- Joins one side of a 6U subrack to a 19-inch cabinet post. It's needed on both sides: 4,000 a year.
- Datum: front plane, outer face of the side plate, mid-height.
- Post: M6 screws 12.55 mm outward, 95.25 above and below. IEC 60297 puts the outer edge at 21.3 outward and the height at 265.9.
- Room beside the side plate, behind the post's face: 5 mm.
- Side plate: four M4 fixing points, 13 behind the front plane, at ±34.05 and ±120.95.
- Load: support angles normally carry the subrack. If a fitter leaves them out, each side takes 150 N, acting 200 mm behind the post.
- Dry indoor air; visible from the front.

This is an angle with a few holes, so it starts as extruded 6063-T6 angle, 3 mm thick, with legs of 21.3 and 30. It is sawn, milled, drilled and anodised.

The room beside the side plate is 5 mm. A 3 mm leg with countersunk M4 heads stays inside it. The rack slots are 10 × 7, which lets an M6 screw shift 2 mm either way across.

Without support angles the lower post screw pulls with 150 × 200 / 190.5 = 157 N. It sits 9.5 mm from the leg, which makes 1,500 N·mm. On a strip 30 mm wide and 3 thick that is about 33 MPa, far below the alloy's yield.

All holes lie symmetrically about mid-height. Turned over, the right ear is the left one, so there is one part to make and stock.

The part in CadQuery (millimetres):

```python
"""Ear. The right ear, about its outer corner at half height; turned over, it is the left one."""

import cadquery as cq

HEIGHT = 265.9
WIDTH = 440
SIDE = WIDTH / 2
EAR_SPAN, EAR_LEG, EAR_T = 482.6, 30, 3
RACK_X, RACK_Z, RACK_SLOT = 465.1, 190.5, (10, 7)
PORT_Y = 13
PORT_Z = 12
PANEL_Z = 179
RAIL_SCREWS, EAR_SCREWS = (PORT_Z, PANEL_Z - PORT_Z), (HEIGHT - PORT_Z, HEIGHT - PANEL_Z + PORT_Z)  # sunk in the ears' legs

flange = cq.Workplane("XY").box(EAR_SPAN / 2 - SIDE, EAR_T, HEIGHT, centered=(False, False, True))
leg = cq.Workplane("XY").box(EAR_T, EAR_LEG, HEIGHT, centered=(False, False, True))

result = (
    flange.union(leg)
    .copyWorkplane(cq.Workplane("XZ"))
    .pushPoints([(RACK_X / 2 - SIDE, s * RACK_Z / 2) for s in (-1, 1)])
    .slot2D(*RACK_SLOT)
    .cutBlind(-EAR_T)
    .copyWorkplane(cq.Workplane("YZ", origin=(EAR_T, 0, 0)))
    .pushPoints([(PORT_Y, z - HEIGHT / 2) for z in RAIL_SCREWS + EAR_SCREWS])
    .cskHole(4.5, 9, 90)
)
```
